The lower of two air grippers on a robot's tool beam needs its opening and closing speeds set, but there is no room for throttles on the gripper itself. Design a manifold for the beam's side that puts them in its two air lines.

The beam is 40 mm square with an 8 mm slot along the middle of each side, for M8 slot nuts. Call a point on that slot zero. The gripper's carrier begins 28 below it, and the beam's front face is 20 ahead. Two 4 mm hoses come from above to two throttles with M5 threads, 4 long, and bodies 10 across. The air goes on forward to the gripper through two push-in fittings, also M5, 11.5 over the corners. The hoses should be tied down before the throttles. Pressure is 5 bar, and the tool swings fast. 1,500 a year.

Two separate air ways have to turn a corner, from the side to the front. Crossed drillings in a solid block do that, so it is milled from 6061.

The block is 36 × 20 × 56 mm, flush with the beam's front and 5 clear of the gripper's carrier. Each way is a 14 deep hole from the side that meets a 29 deep one from the front. Both are blind, so nothing needs plugging, and both mouths are tapped M5, 6 deep.

The ways are 14 apart, which leaves 2.5 between the corners of the fittings.

One M8 screw into a slot nut holds the block, its head sunk 9 deep. It sits below the ports, with more than 4 mm of metal between its recess and the nearest air way. At the top a 5 mm hole takes a cable tie, which comes back up through the beam's slot and holds both hoses.

The model, in CadQuery:

```python
"""Throttle block. Two air ways for the lower gripper: each enters by a throttle on the side and leaves by a fitting in front.

The zero point on the beam's slot lies at (120, -20, 0) here; x runs forward, z up, and the block stands off the beam toward -y.
"""

from math import radians, tan
import cadquery as cq

AIR_PORT = 5  # M5
DRILL_POINT = 140
PITCH = {5: 0.8}
CLEAR = {8: 9}
COUNTERBORE = {8: 15}
BEAM_SLOT = 120
BEAM_SIDE = -20

rear, front = 104, 140
face = -40
bottom, top = -23, 33
tie = (BEAM_SLOT, 27)
screw = (BEAM_SLOT, -13)
head_seat = -31
inlets = [(114, 1), (114, 15)]  # (x, z)
outlets = [(-29, 1), (-29, 15)]  # (y, z)


def tip(d):
    return d / 2 / tan(radians(DRILL_POINT / 2))


def tapped(plane, points, size, length, deep):
    """Threaded holes with their core drill, sunk from a workplane at each point."""
    core = size - PITCH[size]
    cutter = (
        cq.Workplane("XZ")
        .polyline([
            (0, 0),
            (size / 2, 0),
            (size / 2, -length),
            (core / 2, -length),
            (core / 2, -deep),
            (0, -deep - tip(core)),
        ])
        .close()
        .revolve(360, (0, 0, 0), (0, 1, 0))
        .val()
    )
    return plane.pushPoints(points).eachpoint(lambda place: cutter.moved(place), useLocalCoordinates=True)


side_plane = cq.Workplane("XZ", origin=(0, face, 0))
front_plane = cq.Workplane("YZ", origin=(front, 0, 0))

piece = (
    cq.Workplane("XZ", origin=(0, BEAM_SIDE, 0))
    .moveTo((rear + front) / 2, (bottom + top) / 2)
    .rect(front - rear, top - bottom)
    .extrude(BEAM_SIDE - face)
    .edges("|Y")
    .fillet(2)
)

# for a cable tie, which comes back up the beam's slot
piece = piece.copyWorkplane(side_plane).pushPoints([tie]).hole(5)
piece = piece.copyWorkplane(side_plane).pushPoints([screw]).cboreHole(CLEAR[8], COUNTERBORE[8], head_seat - face)

piece = piece.cut(tapped(side_plane, inlets, AIR_PORT, 6, outlets[0][0] - face + 3))
piece = piece.cut(tapped(front_plane, outlets, AIR_PORT, 6, front - inlets[0][0] + 3))

result = piece
```
